The handwheel of a gate valve turns this part, and this part drives a rising stem with a 1-5 Acme left-hand thread, 25.4 mm across.

Heights are from the lower face of the yoke's hub. The hub is 27 mm high with a 40.00 mm bore, and a grease nipple enters it at 13 mm. A plastic thrust washer (3 mm thick, 40.4 mm bore, 50 mm outside) lies on each face. The handwheel sits above the upper one with 0.5 mm of end play. Its hub is 27 mm high with a 40 mm bore. Two 8 mm pins cross that hub 14 mm up from its underside, 20 mm each side of the axis. Below, the stem's clip must be stopped 12 mm under the datum.

Thrust reaches 9 kN each way, and torque 37 N m. It is used several times a day; 1,500 are needed yearly.

Bronze runs well on a stainless stem, so I turn this from phosphor bronze bar: a sleeve with a collar. The collar is 9 mm thick, which with the 3 mm washer puts the stop 12 mm down. It is 48 mm across and loads the washer with 9,000 N over 528 mm², or 17 MPa.

The sleeve is 39.92 mm, 0.08 mm loose in the hub, and runs up flush with the wheel's hub, which makes 69.5 mm in all. The lower 34 mm of the bore is plain, 27 mm wide. The thread above has about six full turns, at 8 MPa.

Two cross grooves take half of each pin, so the pins pass on torque and the opening thrust, and also keep the wheel from lifting off.

A ring groove meets the nipple. From it, two flutes 1.5 mm deep lead grease toward both washers, and a 2 mm hole leads it to the stem. The cross grooves and flutes are milled and the hole is drilled after turning.

CAD program (FreeCAD, mm):

```python
"""Stem nut. The origin is on the axis at its lower end, 12 mm below the lower face of the yoke's hub; Z points up to the handwheel."""

import FreeCAD as App
import Part
from FreeCAD import Vector
from math import radians, sqrt, tan

PAD_Z = 128
YOKE_H = 186
THRUST_Z = 159
NIPPLE_Z = 172
STEM_D, LEAD, FLANK, ROOT_PLAY, BACKLASH = 25.4, 25.4 / 5, 29 / 2, 0.25, 0.12
STEM_CHAMFER = 2
COLLAR_R, COLLAR_T = 24, 9
SLEEVE_R, SLEEVE_PLAY, NUT_BORE_R, NUT_BORE_L = 20, 0.08, 13.5, 34  # journal and bore of the nut
GREASE_W, GREASE_DEPTH, GREASE_D = 4, 1, 2  # ring groove for the grease, and a hole to the thread
WASHER_T = 3
END_PLAY = 0.5
WHEEL_HUB_H = 27
WHEEL_SIDE = 30
PIN_D, PIN_L, PIN_Y, PIN_Z = 8, 50, SLEEVE_R, 14  # half in the hub and half in the nut
FLUTE_R, FLUTE_DEPTH = PIN_D / 2, 1.5  # two flutes in the nut lead the grease to both thrust washers
PINS = [(y, PIN_Z) for y in (PIN_Y, -PIN_Y)]
NUT_Z = PAD_Z + THRUST_Z - WASHER_T - COLLAR_T
WHEEL_Z = PAD_Z + YOKE_H + WASHER_T + END_PLAY
NUT_L, GREASE_Z = WHEEL_Z + WHEEL_HUB_H - NUT_Z, PAD_Z + NIPPLE_Z - NUT_Z
FLUTE_Z = COLLAR_T + FLUTE_R + 0.5, PAD_Z + YOKE_H - NUT_Z


def acme_half(r, out):
    """Half the width of an Acme groove at this radius; out is 1 on the stem and -1 in the nut."""
    return LEAD / 4 + BACKLASH / 2 + out * (r - STEM_D / 2 + LEAD / 4) * tan(radians(FLANK))


def acme_groove(crest, root, first, turns):
    """Turns of a left-hand groove between two radii; the first begins on +x at this height."""
    out = 1 if crest > root else -1
    mouth = crest + 0.3 * out
    path = Part.Wire(Part.makeLongHelix(LEAD, turns * LEAD, crest, 0, True))
    points = [
        Vector(r, 0, side * acme_half(r, out))
        for r, side in ((root, -1), (mouth, -1), (mouth, 1), (root, 1))
    ]
    profile = Part.makePolygon(points + points[:1])
    return path.makePipeShell([profile], True, True).translated(Vector(0, 0, first))


r, minor = SLEEVE_R - SLEEVE_PLAY / 2, STEM_D / 2 - LEAD / 2
points = [Vector(x, 0, z) for x, z in (
    (NUT_BORE_R, 0), (COLLAR_R - 1, 0), (COLLAR_R, 1), (COLLAR_R, COLLAR_T), (r, COLLAR_T),
    (r, NUT_L - 1), (r - 1, NUT_L), (NUT_BORE_R, NUT_L), (minor, NUT_L - STEM_CHAMFER),
    (minor, NUT_BORE_L + STEM_CHAMFER), (NUT_BORE_R, NUT_BORE_L),
)]
nut = Part.Face(Part.makePolygon(points + points[:1])).revolve(Vector(0, 0, 0), Vector(0, 0, 1), 360)
nut = nut.cut(
    acme_groove(minor, STEM_D / 2 + ROOT_PLAY, NUT_BORE_L - LEAD / 2, int((NUT_L - NUT_BORE_L) / LEAD) + 2)
)

# ring groove, turned so that its seam falls in a flute
base = Vector(0, 0, GREASE_Z - GREASE_W / 2)
ring = Part.makeCylinder(COLLAR_R, GREASE_W, base).cut(Part.makeCylinder(r - GREASE_DEPTH, GREASE_W, base))
nut = nut.cut(ring.rotated(Vector(0, 0, 0), Vector(0, 0, 1), 90))

low, high = FLUTE_Z
diagonal = FLUTE_R * sqrt(0.5)
bottom, top = Vector(0, 0, low - FLUTE_R), Vector(0, 0, high + FLUTE_R)
side_low, side_high = Vector(FLUTE_R, 0, low), Vector(FLUTE_R, 0, high)
outline = Part.Wire([
    Part.Arc(bottom, Vector(diagonal, 0, low - diagonal), side_low).toShape(),
    Part.LineSegment(side_low, side_high).toShape(),
    Part.Arc(side_high, Vector(diagonal, 0, high + diagonal), top).toShape(),
    Part.LineSegment(top, bottom).toShape(),
])
flute = Part.Face(outline).revolve(Vector(0, 0, 0), Vector(0, 0, 1), 360)
for side in (1, -1):
    nut = nut.cut(flute.translated(Vector(0, side * (r + FLUTE_R - FLUTE_DEPTH), 0)))

nut = nut.cut(Part.makeCylinder(GREASE_D / 2, SLEEVE_R, Vector(0, 0, GREASE_Z), Vector(0, -1, 0)))

# cross grooves for the wheel's pins
for y, z in PINS:
    start = Vector(WHEEL_SIDE - PIN_L - 2, y, WHEEL_Z - NUT_Z + z)
    nut = nut.cut(Part.makeCylinder(PIN_D / 2, PIN_L, start, Vector(1, 0, 0)))

result = nut
Part.show(result)
```
